An omniwheel carries free rollers round its rim, and each needs a holder. There are 36 in a robot, so 36 a year. The holder sits on a flat edge of the wheel plate, 8 mm wide and 65.8 mm long, with two M4 threads 38 mm apart. That edge is the datum and lies 57 mm from the wheel's centre. The roller's axis must lie 19.5 mm above it, parallel to the edge. The roller is 56 mm long over its core; its tread is 32 mm thick in the middle and 24.5 mm at the ends. It turns on a 5 mm pin with 64 mm between head and clip, and a 1 mm washer goes under each. The wheel rolls on a circle of 92.5 mm radius, and the tread must meet a step before the holder does. Loads: 425 N toward the plate in a drop, 35 N along the pin when driving. Indoor use.

A strip with two ears bent up gives the roller both its supports in one piece. I take 1.5 mm mild steel, laser-cut and zinc-plated. When driving, 35 N at the pin bends an 18 mm wide ear with 35 x 18 / 6.75 = 93 MPa. A 1 mm sheet would come to about 210 MPa, close to yield.

The ears stand 57.5 mm apart inside, which leaves the roller 1.5 mm of end play. Two bends can shift the ears by up to 1.2 mm, so the roller still turns. The ears with their washers have the same play on the pin.

At 18 mm the ears are narrower than the tread's 24.5 mm ends, so the tread meets a step first. They reach 7 mm past the pin; their tips run 88.8 mm from the wheel's centre, 3.7 mm inside the rolling circle. Under the tread, 2 mm stays free above the base.

The model, in CadQuery:

```python
"""Roller bracket. The U-shaped bracket of one roller. It stands on z = 0, with the pin along x."""

import cadquery as cq

M4_CLEAR = 4.5
ROLLER_D, ROLLER_L = 32, 52
CORE_RIM = 2
CORE_L = ROLLER_L + 2 * CORE_RIM
PIN_D = 5
PIN_HOLE = PIN_D + 0.2
END_PLAY = 1.5  # of the roller between the ears, and of the ears on the pin: the two bends move the ears by 1.2 at most, either way
FORK_T, FORK_W, FORK_TIP, FORK_CORNER = 1.5, 18, 7, 1.5  # the ears keep behind the treads, which meet a step first
FORK_SPAN = CORE_L + END_PLAY + 2 * FORK_T
FORK_RISE = FORK_T + 2 + ROLLER_D / 2  # underside to axle
FORK_SCREWS = 38

top = FORK_RISE + FORK_TIP
inside = (
    cq.Workplane("XY", origin=(0, 0, FORK_T))
    .box(FORK_SPAN - 2 * FORK_T, FORK_W, top, centered=(True, True, False))
    .edges("|Y and <Z")
    .fillet(FORK_T)
)
pin_hole = cq.Workplane("YZ", origin=(0, 0, FORK_RISE)).circle(PIN_HOLE / 2).extrude(FORK_SPAN, both=True)
fork = (
    cq.Workplane("XY")
    .box(FORK_SPAN, FORK_W, top, centered=(True, True, False))
    .edges("|Y and <Z")
    .fillet(2 * FORK_T)
    .cut(inside)
    .edges("|X and >Z")
    .fillet(FORK_CORNER)
    .cut(pin_hole)
    .faces("<Z")
    .workplane(origin=(0, 0, 0))
    .pushPoints([(-FORK_SCREWS / 2, 0), (FORK_SCREWS / 2, 0)])
    .hole(M4_CLEAR)
)

result = fork
```
